We need the fixed half of the lock on an outdoor meter box. Measure from the cover's outer face and the top of the box's floor.

The floor supports the part only up to 9.6 mm behind the cover's face. From there it passes a window 32 mm wide and 2.8 mm high, then a 32 mm slot in the cover, whose upper edge rests on it. A latch plate 1.21 mm thick turns down against the cover's face. Its nose is 16 mm wide and crosses this part between 8 mm left and 9 mm right of centre. Its head, 28 mm wide and centred, must land on the part and stop there. The part also has to stop the latch being pulled forward.

A yank on the padlock puts 300 N down through the latch's head. The cover is earthed through this contact. Quantity: 100,000 a year.

Bending at the floor's edge sets the thickness. The latch presses 10.2 mm beyond it, so 300 N gives 3.06 N m. On a 30 mm wide plate of 2.28 mm that is 118 MPa; with 1.52 mm sheet it would be 265 MPa, about yield for this steel. So it is a flat blank of 2.28 mm galvanised steel, slotted and cut in one compound die.

The slot is 22 x 3.5 mm. It passes the 16 mm nose and leaves about 1.5 mm at each end for the latch's head, inside its rounded corners, to land on. In front of the latch there is 0.8 mm of play, then 8 mm of metal to resist a forward pull.

The plate runs 28 mm back from the cover's face, enough for two spot welds on the floor. Its corners are rounded to 3 mm because it sticks out 10 mm where hands go. The contact with the cover is masked from paint.

CAD program (CadQuery, mm):

```python
"""Hasp. x runs forward from the outside of the box's back, so the cover's outer face is at x = DEPTH; z = 0 is the top of the floor."""

import cadquery as cq

DEPTH = 125.5
PLAY = 0.2
HASP_W, HASP_L, HASP_R = 30, 10, 3
HASP_T, HASP_FOOT = 2.28, 28  # 13 gauge
HASP_SLOT = (22, 3.5)
LATCH_T = 1.21  # 18 gauge
HASP_SLOT_X = DEPTH + LATCH_T + 4 * PLAY - HASP_SLOT[1] / 2


hasp = (
    cq.Workplane("XY")
    .moveTo(DEPTH + (HASP_L - HASP_FOOT) / 2, 0)
    .rect(HASP_L + HASP_FOOT, HASP_W)
    .extrude(HASP_T)
    .edges("|Z")
    .fillet(HASP_R)
    .faces(">Z")
    .workplane(origin=(HASP_SLOT_X, 0, 0))
    .slot2D(*HASP_SLOT, angle=90)
    .cutThruAll()
)

result = hasp
```
